Six UV tubes stand round a hollow aluminium column on a robot. This part lies between the column's lower end and the stand beneath, and everything at the tubes' feet is fixed to it. One per robot, 300 a year.

Positions from the column's axis, seen from above:

- Tubes: at 86 mm radius, every 60 degrees. Each lamp holder has a 4 mm peg, 3 mm long, on the tube's axis, and an M3 screw at 78.6 mm radius, 11.4 degrees anticlockwise of it.
- Column: six M6 screws from below at 82 mm radius, midway between tubes.
- Lamp leads: six grommets for 10 mm holes at 64.5 mm radius, 26.4 degrees clockwise of each tube. One 30 mm grommet on the axis.
- A plastic cover lies on top, held by six M3 screws at 118 mm radius, in line with the column's screws. They reach 4 mm in. The cover is flat underneath to 124 mm radius.
- Pushes on the tower bring 95 N m. The lamps shine on it inside the cover's opening, which has a 111 mm radius.

Twelve M3 screws end in this plate, so I want it thick enough to hold threads directly. At 6 mm, mild steel takes the cover screws' 4 mm and the holders' screws without nuts, which nobody could reach once the cover is on. Grommets are made for this thickness too.

The 95 N m passes from column to stand through six M6 screws that clamp the plate between them. The worst screw sees 95 / (3 x 0.082), about 390 N, and the plate is mostly squeezed.

A plain disc of 123 mm radius stays inside the cover's flat and leaves 3.5 mm of steel outside its threads. The peg holes are 4.2 mm: with its one screw, the peg keeps a holder from turning when a tube is twisted in.

Everything is flat, so laser cutting, drilling and tapping make it. Powder coat protects the steel and, unlike plastic, can be renewed where the lamps age it.

CAD program (CadQuery, mm):

```python
"""Foot plate."""

import math
import cadquery as cq

COLLAR_SCREW_R = 118
TUBES = 6
TUBE_R = 86
HOLDER_FOOT = 18
HOLDER_FOOT_ANGLE = 120
HOLDER_PEG_HOLE = 4.2
LOBE_AT = 80
LOBE_ASIDE = 10
COLUMN_PORT_R = 82
LEAD_HOLE_ANGLE = 40
CLEAR = {3: 3.4, 4: 4.5, 5: 5.5, 6: 6.6}  # clearance holes


def polar(r, angle):
    return r * math.cos(math.radians(angle)), r * math.sin(math.radians(angle))


def ring_of(r, count, start=0):
    return [polar(r, start + k * 360 / count) for k in range(count)]


def turned(x, y, angle):
    return polar(math.hypot(x, y), math.degrees(math.atan2(y, x)) + angle)


TUBE_ANGLES = [30 + k * 360 / TUBES for k in range(TUBES)]
COLLAR_SCREWS = ring_of(COLLAR_SCREW_R, 6)
COLUMN_PORTS = ring_of(COLUMN_PORT_R, TUBES)
HOLDER_SCREW = polar(HOLDER_FOOT, HOLDER_FOOT_ANGLE)
FOOT_PLATE_R = 123
FOOT_PLATE_T = 6
GROMMET_D = 30
LEAD_GROMMET_D = 10
LEAD_RISE = 29  # lamp leads run this far behind a lobe's middle


def lead_grommet(angle):
    """The column's outside has a flute behind each tube, made of two round lobes. The lead runs from the middle of one lobe into the column's wall."""
    dx, dy = polar(LEAD_RISE, 180 + LEAD_HOLE_ANGLE)
    return turned(LOBE_AT + dx, -LOBE_ASIDE + dy, angle)


LEAD_GROMMETS = [lead_grommet(a) for a in TUBE_ANGLES]
LOW_HOLDER_SCREWS = [turned(TUBE_R + HOLDER_SCREW[0], HOLDER_SCREW[1], a) for a in TUBE_ANGLES]
FOOT_PLATE_TAPS = {3: LOW_HOLDER_SCREWS + COLLAR_SCREWS}
radius = FOOT_PLATE_R
t = FOOT_PLATE_T
holes = [(LEAD_GROMMET_D, LEAD_GROMMETS), *FOOT_PLATE_TAPS.items()]

plate = cq.Workplane("XY").circle(radius).extrude(t).faces(">Z").workplane(origin=(0, 0, 0))
for d, points in (
    (GROMMET_D, [(0, 0)]),
    (CLEAR[6], COLUMN_PORTS),
    (HOLDER_PEG_HOLE, [polar(TUBE_R, a) for a in TUBE_ANGLES]),
    *holes,
):
    plate = plate.pushPoints(points).hole(d)

result = plate
```
